A drawing robot holds its felt pen in a sprung sleeve, so that the pen follows uneven paper. The sleeve slides in a holder and points down.

Heights in mm from the holder's foot, with the pen fully out:
- Bushes: 25 bore from 22 to 37, and 28 bore from 91 to 106. The second goes in after the sleeve.
- Between them the holder is bored 32, down to a step at 38.
- Spring: 18 across, standing on the foot, 66 long when the pen is out. It gives 1.9 N there and 4.9 N after 20 of travel.
- Pen: 12 across, 96 long, 15 g, its tip about 190 from the foot. Staff change it with one small key.
- Travel: at least 15, with firm ends.
- Force on the paper, weight included: below 8 N.
- Play at the tip: below 0.2.
- One per robot, 1,500 robots a year.

The force limit decides the material. The sleeve has about 74 cm³: 200 g in aluminium, 580 g in steel. With the spring's 4.9 N and the pen, aluminium gives 7.0 N on the paper; steel would give almost 11.

All its surfaces lie round one axis, so it is turned from 6061 and anodised for wear. The two stems are 0.04 mm smaller than their bushes. Over the bushes' 84 mm span, that becomes 0.12 mm at the tip.

A collar of 31.5 mm between the stems makes both end stops. It rests on the front bush when the pen is out, and meets the step in the holder after 20 mm.

From behind, a 19 mm bore takes the spring and ends at 66 mm. From the front, a 12 mm bore takes the pen down to a floor at 96 mm, so 16 mm of pen stays outside. One M4 grub screw through the 8 mm wall holds it.

CAD program (FreeCAD, mm):

```python
"""Pen sleeve."""

import FreeCAD as App
import Part
from FreeCAD import Vector

X = Vector(1, 0, 0)
LEAD = 0.5
FIT = 0.04  # comes off a spigot or shaft that slides into an H7 bore

HOLDER = (76, 50, 106)
STEM_BUSH, NOSE_BUSH = (25, 28, 15), (28, 32, 15)  # bore, outside, length
SLEEVE_D, SLEEVE_Z, PEN_TRAVEL, PEN_D, PEN_SEAT, SPRING_SEAT = NOSE_BUSH[0], (22, 176), 20, 12, 96, 66
PEN_STOP = SLEEVE_Z[0] + STEM_BUSH[2] + 1
COLLAR = (PEN_STOP + PEN_TRAVEL, HOLDER[2] - NOSE_BUSH[2])
STEM_R = (STEM_BUSH[0] - FIT) / 2
COLLAR_R = (NOSE_BUSH[1] - 0.5) / 2
NOSE_R = (SLEEVE_D - FIT) / 2
SPRING_R = 19 / 2
PEN_SCREW = 4


def turned(r, low, high):
    """A cylinder about z between two heights."""
    return Part.makeCylinder(r, high - low, Vector(0, 0, low))


sleeve = turned(STEM_R, SLEEVE_Z[0], COLLAR[0])
sleeve = sleeve.fuse(turned(COLLAR_R, *COLLAR))
sleeve = sleeve.fuse(turned(NOSE_R, COLLAR[1], SLEEVE_Z[1]))
sleeve = sleeve.cut(turned(SPRING_R, SLEEVE_Z[0], SPRING_SEAT))
sleeve = sleeve.cut(turned(PEN_D / 2, PEN_SEAT, SLEEVE_Z[1]))
sleeve = sleeve.removeSplitter().Solids[0]

# outer corners broken
corners = [
    (STEM_R, SLEEVE_Z[0]),
    (SPRING_R, SLEEVE_Z[0]),
    (COLLAR_R, COLLAR[0]),
    (COLLAR_R, COLLAR[1]),
    (NOSE_R, SLEEVE_Z[1]),
    (PEN_D / 2, SLEEVE_Z[1]),
]
edges = [
    e for e in sleeve.Edges
    if isinstance(e.Curve, Part.Circle)
    and any(abs(e.Curve.Radius - r) < 1e-4 and abs(e.Curve.Center.z - z) < 1e-4 for r, z in corners)
]
sleeve = sleeve.makeChamfer(LEAD, edges)

# threads are plain, at their major diameter
screw = Part.makeCylinder(
    PEN_SCREW / 2,
    (SLEEVE_D - PEN_D) / 2 + 1,
    Vector(PEN_D / 2 - 0.5, 0, SLEEVE_Z[1] - 14),
    X,
)

result = sleeve.cut(screw)
Part.show(result)
```
